If an electric cylinder overruns its retracted end at 250 mm/s, this part must stop it, absorbing an estimated 13 J while the motor keeps pushing with 3.8 kN. It sits in a 39.6 mm bore, 4 mm deep, around a turning 16 mm screw and inside a 50 mm barrel, and carries a loose striking cap by that cap's 22.4 mm spigot, 4 mm long; up to 45 mm of length is free above the seat's floor. The screw's bearings stand 14.6 kN at rest and feel about three quarters of the stopping force; it works in light grease, and 360 are needed a year.

A steel coil spring for this force would be longer than the room allows, and it would throw the load back. A plain tube of 95 Shore A polyurethane fits the ring-shaped space and damps as it yields.

Its 40 mm outside and 22 mm inside each give 0.4 mm of press, one in the seat and one on the cap's spigot, so neither joint needs a fastener. The bore stays 3 mm clear of the screw.

Length sets the softness. At 36 mm I estimate a stop in 8 mm at 13.7 kN, of which about 10.3 kN reaches the bearings; this has to be tested. That is 22 % compression. The tube then swells to about 40 / √0.78 = 45 mm, still free of the 50 mm barrel.

It is turned from cast stock, so it needs no mould. A 0.5 mm chamfer on the seat end starts the press.

The model, in build123d:

```python
"""Lower buffer."""

from build123d import *

LEAD_IN = 0.5
LOWER_BUFFER_T = 36
LOWER_BUFFER = (40, 22)


def turned(*corners, mode=Mode.ADD):
    """Revolves an outline of (diameter, z) corners about z."""
    with BuildSketch(Plane.XZ, mode=Mode.PRIVATE) as half:
        Polygon(*[(d / 2, z) for d, z in corners], align=None)
    revolve(half.sketch, Axis.Z, mode=mode)


def buffer(outer, inner, length):
    """A plain spring tube, chamfered at z = 0, where it is pressed into its seat."""
    with BuildPart() as piece:
        turned((inner, 0), (outer - 2 * LEAD_IN, 0), (outer, LEAD_IN), (outer, length), (inner, length))
    return piece.part


result = buffer(*LOWER_BUFFER, LOWER_BUFFER_T)
```
